- Carries the piston's force through a slit to the table above.
- Datum: bore axis, middle of piston; y along the stroke, z up.
- Bore 16.2, roof at z 7.5; slit 3.5 wide; barrel's top at z 18.
- Piston's waist: 8 wide, 40.2 long, with 3 mm cross pins, 12 long, at y ±15, z −2.2.
- A steel band passes over the waist, its top at z 2.5, with a 2.4 mm slider above it.
- A second band, 13 wide, crosses above the barrel, underside at z 22, on a 1.2 mm slider.
- Table's pocket: 40.1 long, 23.8 wide, from z 27.5 to 31.1. It must float sideways and upward.
- Force 162 N, peaks of 400 N, reversing at every stop, about 29 above the axis.
- 1,500 a year.

Waist, slit, bands and sliders all run along the stroke, so one constant section does it all: a fork, a thin neck and a channelled head. I saw 41 mm slices from a 6061-T6 extrusion, mill both ends to 40 mm, +0/−0.05, ream the pin holes and anodise. The ends take the thrust with only 0.1 mm of play in the pocket, and a saw's ±0.1 mm could jam there or knock.

The peak acts 31 mm above the pins: 400 × 31 / 30 = 413 N on each. Half of that, 4.4 mm from the neck, bends 20 mm of the fork's 2 mm roof: 207 × 4.4 × 6 / (20 × 2²) = 68 MPa. The load reverses, so the neck's root has 1 mm fillets.

The neck is 2.4 mm thick, 0.55 mm clear of the slit on each side. The fork spans 8.3 mm over the waist, and its 3.1 mm holes turn freely on the pins. A 14.2 mm channel lets the upper band through. The cheeks beside it reach z 30.1, 1 mm short of the pocket's floor.

The part in OpenSCAD (millimetres):

```openscad
/* Yoke. */

$fn = 96;
eps = 0.01;

BORE_Z = 16.5;
BORE_D = 16.2;  // with the inner band's flat, the area of a round 16
INNER_T = 0.2;
BORE_FLAT = 7.3;  // underside of the seated inner band, above the bore's axis
BORE_ROOF = BORE_FLAT + INNER_T;
OUTER_Z = 34;
OUTER_LIFT = 4.5;
EDGE_R = 0.5;
YOKE_L = 40;
FORK_R = 7.5;
FORK_GAP = 8.3;
FORK_ROOF = 4.9;
FORK_FOOT = -5.5;
FORK_TOP = BORE_ROOF - (BORE_D / 2 - FORK_R);
NECK_W = 2.4;
NECK_R = 1;
HEAD_W = 20;
HEAD_UNDER = 19;
CHANNEL_W = 14.2;
PIN_D = 3;
PIN_Y = 15;
PIN_Z = -2.2;
PIN_PLAY = 0.1;
SADDLE_T = 1.2;
CHANNEL_FLOOR = OUTER_Z + OUTER_LIFT - SADDLE_T - BORE_Z;
TABLE_UNDER = 44;
POCKET_DEPTH = 3.6;
YOKE_FLOAT = 1;
HEAD_TOP = TABLE_UNDER + POCKET_DEPTH - YOKE_FLOAT - BORE_Z;

module both_sides() {
    for (m = [0, 1])
        mirror([m, 0, 0]) children();
}

// Rounds the outer corners.
module rounded(r) {
    offset(r = r) offset(delta = -r) children();
}

// Fills an inner corner at the origin, open towards +x and +y.
module fillet(r) {
    difference() {
        translate([-eps, -eps]) square(r + eps);
        translate([r, r]) circle(r);
    }
}

module fork() {
    difference() {
        circle(FORK_R);
        translate([-FORK_R, FORK_TOP]) square(2 * FORK_R);
    }
}

module neck() {
    translate([-NECK_W / 2, 0]) square([NECK_W, HEAD_UNDER + eps]);
    both_sides() {
        translate([NECK_W / 2, FORK_TOP]) fillet(NECK_R);
        translate([NECK_W / 2, HEAD_UNDER]) mirror([0, 1, 0]) fillet(EDGE_R);
    }
}

module head() {
    rounded(EDGE_R)
        difference() {
            translate([-HEAD_W / 2, HEAD_UNDER])
                square([HEAD_W, HEAD_TOP - HEAD_UNDER]);
            translate([-CHANNEL_W / 2, CHANNEL_FLOOR])
                square([CHANNEL_W, HEAD_TOP - CHANNEL_FLOOR + 1]);
        }
}

module gap() {
    rounded(EDGE_R)
        translate([-FORK_GAP / 2, -HEAD_W])
            square([FORK_GAP, FORK_ROOF + HEAD_W]);
    translate([-HEAD_W, -HEAD_W])
        square([2 * HEAD_W, FORK_FOOT + HEAD_W]);
    both_sides()
        translate([FORK_GAP / 2, FORK_FOOT]) fillet(EDGE_R);
}

module yoke_section() {
    difference() {
        union() {
            fork();
            neck();
            head();
        }
        gap();
    }
}

difference() {
    rotate([90, 0, 0])
        linear_extrude(height = YOKE_L, center = true)
            yoke_section();
    for (y = [-PIN_Y, PIN_Y])
        translate([0, y, PIN_Z])
            rotate([0, 90, 0])
                cylinder(d = PIN_D + PIN_PLAY, h = HEAD_W, center = true);
}
```
